Background: a mobile robot's battery, 154 wide, 210 long, 72 high and 4.5 kg, slides in from the rear along a flat steel base plate. This part guides and holds it. Datum: plate surface, centre line, battery's front end; mm.

- Stop the battery at 0, also with the robot stood on its nose (45 N).
- Leave the rear open for the battery. A strap plate, 60 wide, closes it; its front face is at 217, with two M4 screws at x ±18, height 85.
- Bolt down to M5 threads in the plate at x ±90, 75 and 170 back.
- Carry a motor driver on top, 0.43 kg, on M3 fixings at x ±25, 55 and 195 back.
- Carry a plastic rear panel, seated at 265: four M4 screws at x ±91, heights 19 and 52.
- Stay within ±100 across and 109 high.
- 2,000 a year, screwed from outside only.

Five neighbours meet here, and one folded sheet can serve them all. I laser cut it from 2 mm steel, fold it and zinc plate it; a change costs no tool.

It is a tunnel, 157 mm wide and 73.5 high inside, which gives the battery 1.5 mm on each side and above. Feet turn outward to ±98 for the four M5 screws.

At the front a flap 120 mm wide folds down from the roof as the stop. The battery's weight acts at its mid-height, 36 mm above the plate, so it bears close to the flap's lower edge. With 45 N there, about 40 mm below the roof, the flap sees 1,800 N mm / 80 mm³ = 23 MPa, which the steel bears easily.

At the rear a tab folds up from the roof, not down, so the opening stays free for the battery; the strap screws to it. The side walls run on as two ears that turn outward to ±100 and seat the panel at 265.

Tab and ears have 5.4 mm holes for pressed-in nuts, so nobody has to reach behind them.

The part in FreeCAD (millimetres):

```python
"""Battery bay. A tunnel with a stop at its front; at the rear a tab for the strap, and two ears for the rear (dock) panel.

Heights count from the floor: the plate's surface is at z = 96. The battery's front end is at y = -35, and +y points to the rear.
"""

import math

import FreeCAD as App
import Part
from FreeCAD import Vector

SHEET = 2  # thickness of the sheet, and its inner bend radius
PLATE = 6  # thickness of the base plate
CLEAR = {3: 3.4, 4: 4.5, 5: 5.5, 6: 6.6, 8: 8.4, 10: 10.5}  # clearance holes
CLINCH_HOLE = {3: 4.2, 4: 5.4}
SIDES = (-1, 1)
DOCK_SEAT = 230
DOCK_SCREWS = [(s * 91, z) for s in SIDES for z in (115, 148)]
CASTOR_H = 90
CHASSIS_Z = CASTOR_H
CHASSIS_TOP = CHASSIS_Z + PLATE
BATTERY, BATTERY_Y = (154, 210, 72), 70  # 42 cells of size 21700
BATTERY_FRONT, BATTERY_REAR = BATTERY_Y - BATTERY[1] / 2, BATTERY_Y + BATTERY[1] / 2
BAY_PLAY, BAY_FOOT_X, BAY_FOOT_Y, BAY_EAR_X, BAY_EAR_Z = 1.5, 98, 25, 100, (103, 160)
BAY_TOP = CHASSIS_TOP + BATTERY[2] + BAY_PLAY + SHEET
BAY_SCREWS = [(s * 90, y) for s in SIDES for y in (40, 135)]
PAD, PAD_SQUEEZE = (50, 40, 10), 3
STRAP_Y = BATTERY_REAR + PAD[2] - PAD_SQUEEZE
STRAP_W = 60
STRAP_TOP = 188
STRAP_SCREWS = [(s * 18, 181) for s in SIDES]
DRIVER_Y = 90
DRIVER_HOLES = (140, 50)


def level(z):
    return App.Placement(Vector(0, 0, z), App.Rotation())


def across(y):
    """The plane (x, z) at y; it faces forward."""
    return App.Placement(Vector(0, y, 0), App.Rotation(Vector(1, 0, 0), 90))


def beside(x):
    """The plane (y, z) at x; it faces +x."""
    return App.Placement(Vector(x, 0, 0), App.Rotation(Vector(1, 1, 1), 120))


def mirrored(half):
    return [*half, *[(-c[0], *c[1:]) for c in reversed(half)]]


def outline(corners):
    """A polygon of corners (point, radius); the rounded corners are square."""
    bends = []
    for i, (p, radius) in enumerate(corners):
        a = (corners[i - 1][0] - p).normalize()
        b = (corners[(i + 1) % len(corners)][0] - p).normalize()
        middle = p + (a + b) * (radius * (1 - math.sqrt(0.5)))
        bends.append((p + a * radius, middle, p + b * radius))
    edges = []
    for i, (p, radius) in enumerate(corners):
        if radius > 0:
            edges.append(Part.Arc(*bends[i]).toShape())
        edges.append(Part.LineSegment(bends[i][2], bends[(i + 1) % len(bends)][0]).toShape())
    return Part.Face(Part.Wire(edges))


def folded(plane, path, length):
    """A folded sheet, from its section's middle line."""
    points, left, right = [Vector(*p, 0) for p in path], [], []
    ways = [(q - p).normalize() for p, q in zip(points, points[1:])]
    for p, a, b in zip(points, [ways[0], *ways], [*ways, ways[-1]]):
        off, turn = Vector(-a.y - b.y, a.x + b.x, 0) * (SHEET / 2 / (1 + a.dot(b))), a.cross(b).z
        radii = (0, 0) if abs(turn) < 1e-6 else (SHEET, 2 * SHEET) if turn > 0 else (2 * SHEET, SHEET)
        left.append((p + off, radii[0]))
        right.append((p - off, radii[1]))
    sheet = outline(right + left[::-1]).extrude(Vector(0, 0, length))
    return sheet.transformed(plane.toMatrix())


def drill(plane, spots, d, reach):
    return [
        Part.makeCylinder(d / 2, 2 * reach, Vector(u, v, -reach)).transformed(plane.toMatrix())
        for u, v in spots
    ]


def grid(centre, dx, dy):
    return [(centre[0] + s * dx / 2, centre[1] + t * dy / 2) for s in SIDES for t in SIDES]


DRIVER_STUDS = grid((0, DRIVER_Y), *DRIVER_HOLES[::-1])

half, front, rear = SHEET / 2, BATTERY_FRONT + SHEET, STRAP_Y - 2 * SHEET
side, roof, foot = BATTERY[0] / 2 + BAY_PLAY + half, BAY_TOP - half, CHASSIS_TOP + half

bay = folded(across(rear), mirrored([(side, CHASSIS_TOP + 2 * SHEET), (side, roof)]), rear - front)
flanges = [
    folded(beside(-STRAP_W), [(front + 10, roof), (BATTERY_FRONT - half, roof), (BATTERY_FRONT - half, roof - 40)], 2 * STRAP_W),
    folded(beside(-STRAP_W / 2), [(rear - 10, roof), (STRAP_Y - half, roof), (STRAP_Y - half, STRAP_TOP)], STRAP_W),
]
for s in SIDES:
    flanges.append(folded(across(rear), [(s * side, foot + 10), (s * side, foot), (s * BAY_FOOT_X, foot)], rear - BAY_FOOT_Y))
    flanges.append(folded(level(BAY_EAR_Z[0]), [(s * side, rear - 10), (s * side, DOCK_SEAT - half), (s * BAY_EAR_X, DOCK_SEAT - half)], BAY_EAR_Z[1] - BAY_EAR_Z[0]))
bay = bay.multiFuse(flanges).removeSplitter()

holes = drill(level(foot), BAY_SCREWS, CLEAR[5], SHEET)
holes += drill(level(roof), DRIVER_STUDS, 3, SHEET)
holes += drill(across(STRAP_Y), STRAP_SCREWS, CLINCH_HOLE[4], SHEET)
holes += drill(across(DOCK_SEAT), DOCK_SCREWS, CLINCH_HOLE[4], SHEET)

result = bay.cut(holes)
Part.show(result)
```
